A mill's vertical slide hangs on the front of this beam, between two columns whose inner faces are 520 mm apart. Ten a year.

Datum: mid-span, front face, top of the portal; x right, z up.
- Slide base: 6.6 mm holes at x 38 and 82, z -122, -75 and -28. Pins of 6 mm, put in from behind: (15,-110), (105,-40).
- Columns: 9 mm holes 11 mm behind the front face, z -125, -75, -25; 6 mm pins at z -100 and -50.
- Horizontal plates close the portal's box at z 0 to -10 and -140 to -150. Their 5.5 mm holes are 11 mm behind the front, x 0, ±100, ±200.
- A 5 mm back plate, 180 mm behind the front face, is screwed to columns and horizontal plates and closes the box at the rear. It has 14 mm holes in line with the slide's pins, for drill, reamer and puller.
- Cable clamps, M5: x -101 and 223, z -35 and -115.

A breaking cutter pushes 860 N, 110 mm in front of the beam and up to 255 mm below its middle. The slide is aligned before pinning.

Stiffness rules here, not strength. Taken as simply supported, 860 N at mid-span gives 860 · 520 / 4 = 112 N m. With three M6 holes taken out of the section, 22 mm of plate sees about 12 MPa. Twist is the harder case, and the box that the neighbours close behind the beam carries it. So the beam fills the full 130 mm between the horizontal plates and meets them along its whole length.

The 22 mm thickness centres M8 threads in the ends and M5 threads in both long edges, all 11 mm from the front. The slide's M6 threads go 15 mm deep. Its pin holes run through, so that they can be reamed from behind after alignment; those in the ends are blind.

It is milled from 6061 plate, with the edges tapped in a jig. An 80 x 22 mm slot passes through near the left end.

The part in build123d (millimetres):

```python
"""Beam."""

from collections import namedtuple
from functools import cache
from build123d import *

UP = (0, 0, 1)
DOWN = (0, 0, -1)
BACK = (0, 1, 0)
FRONT = (0, -1, 0)
ON = (Align.CENTER, Align.CENTER, Align.MIN)
BOTH = (-1, 1)
PITCH = {3: 0.5, 4: 0.7, 5: 0.8, 6: 1, 8: 1.25, 12: 1.75}
DOWEL, DOWEL_L, DOWEL_IN = 6, 20, 10  # pull dowels to ISO 8735, m6; each goes so far into its blind hole
DOWEL_HOLE, DOWEL_WAY = 5.99, 7  # the blind hole grips it by 0.01 to 0.02; the outer piece is reamed H7, behind a way that dowel and puller pass freely
DOWEL_DRILL, REAMER_ROOM = 5.8, 0.5  # the drill before either reamer, and how much deeper it goes
Row = namedtuple("Row", "kind d depth spots way through head sink")


def tapped(d, depth, spots, way=DOWN, through=False):
    return Row("tap", d, depth, spots, way, through, 0, 0)


def dowel_seats(spots, way):
    return Row("ream", DOWEL_HOLE, DOWEL_IN + 2, spots, way, False, 0, 0)


def dowel_ways(depth, spots, way):
    return Row("ream", DOWEL, depth, spots, way, True, DOWEL_WAY, depth - DOWEL_L + DOWEL_IN)


def grid(xs, ys, zs):
    return [(x, y, z) for x in xs for y in ys for z in zs]


def pair(offset, middle=0):
    return (middle - offset, middle + offset)


def drill(*rows):
    """Cuts rows of holes in the part being built. A blind thread has three pitches of core hole under it."""
    for row in rows:
        with Locations(*[Plane(spot, z_dir=row.way) for spot in row.spots]):
            Cylinder(row.d / 2, row.depth, align=ON, mode=Mode.SUBTRACT)
            if row.head:
                Cylinder(row.head / 2, row.sink, align=ON, mode=Mode.SUBTRACT)
            if row.kind == "tap" and not row.through:
                Cylinder((row.d - PITCH[row.d]) / 2, row.depth + 3 * PITCH[row.d], align=ON, mode=Mode.SUBTRACT)
            if row.kind == "ream":  # the drill's point: at the end of a dowel's way, or under its blind hole
                radius, depth = (row.head / 2, row.sink) if row.through else (DOWEL_DRILL / 2, row.depth + REAMER_ROOM)
                Cylinder(radius, depth, align=ON, mode=Mode.SUBTRACT)
                with Locations((0, 0, depth)):
                    Cone(radius, 0, 0.6 * radius, align=ON, mode=Mode.SUBTRACT)


def block(xs, ys, zs, mode=Mode.ADD):
    """A box between two x, two y and two z, in the part being built."""
    with Locations((sum(xs) / 2, sum(ys) / 2, sum(zs) / 2)):
        Box(*(abs(b - a) for a, b in (xs, ys, zs)), mode=mode)


def pocket(plane, xs, ys, radius, depth):
    """A round-cornered pocket, sunk into the plane."""
    with BuildSketch(plane) as shape:
        with Locations((sum(xs) / 2, sum(ys) / 2)):
            RectangleRounded(xs[1] - xs[0], ys[1] - ys[0], radius)
    extrude(shape.sketch, amount=-depth, mode=Mode.SUBTRACT)


MILL_X = 60
DOWEL_Y = 45  # the bases are pinned from behind, so that no chip of that falls on rails or screw
HEAD_BASE_SPOTS, HEAD_BASE_DOWELS = [(x, y) for x in (-72, -25, 22) for y in pair(22)], [(-60, DOWEL_Y), (10, -DOWEL_Y)]
Clamp = namedtuple("Clamp", "name eye high ear")
CABLE_CLAMPS = [Clamp(name, eye, eye / 2 + 2, eye / 2 + 8) for name, eye in (("Cable clamp", 13), ("Medium cable clamp", 10), ("Small cable clamp", 8))]
LARGE_CLAMP, MEDIUM_CLAMP, SMALL_CLAMP = CABLE_CLAMPS
PORTAL_X = 280
PORTAL_Z = 1200
COLUMN_T = 20
SPAN = PORTAL_X - COLUMN_T
BRIDGE_H = 150
BEAM_T = 22
TOP_T = 10
BEAM_Z, BEAM_SLOT = (TOP_T - BRIDGE_H, -TOP_T), ((-240, -160), (-61, -39))
Z_MIDDLE = 1150  # the head plate at mid-stroke
BEAM_SLOT_R = 8.5
BEAM_SCREW_Z = (-125, -75, -25)
BEAM_DOWEL_Z = (-100, -50)
TOP_SCREW_XS = (-200, -100, 0, 100, 200)
HOSES_X = -88
SPINDLE_LEAD_X = (235, 120)  # the spindle's cable on the beam, and under the bridge
BEAM_CLAMP_Z = (1165, 1085)
BEAM_HOLES = [tapped(6, 15, [(MILL_X - y, 0, Z_MIDDLE - PORTAL_Z + x) for x, y in HEAD_BASE_SPOTS], BACK),
              tapped(5, 10, grid((HOSES_X - MEDIUM_CLAMP.ear, SPINDLE_LEAD_X[0] - SMALL_CLAMP.ear), [0], [z - PORTAL_Z for z in BEAM_CLAMP_Z]), BACK),
              *[tapped(8, 21, grid([side * SPAN], [BEAM_T / 2], BEAM_SCREW_Z), (-side, 0, 0)) for side in BOTH],
              *[tapped(5, 13, grid(TOP_SCREW_XS, [BEAM_T / 2], [z]), way) for z, way in zip(BEAM_Z, (UP, DOWN))]]
BEAM_DOWELS = [dowel_ways(BEAM_T, [(MILL_X - y, BEAM_T, Z_MIDDLE - PORTAL_Z + x) for x, y in HEAD_BASE_DOWELS], FRONT),
               *[dowel_seats(grid([side * SPAN], [BEAM_T / 2], BEAM_DOWEL_Z), (-side, 0, 0)) for side in BOTH]]


@cache
def make_beam():
    with BuildPart() as beam:
        block(pair(SPAN), (0, BEAM_T), BEAM_Z)
        pocket(Plane.XZ, *BEAM_SLOT, BEAM_SLOT_R, BEAM_T)
        drill(*BEAM_HOLES, *BEAM_DOWELS)
    return beam.part


result = make_beam()
```
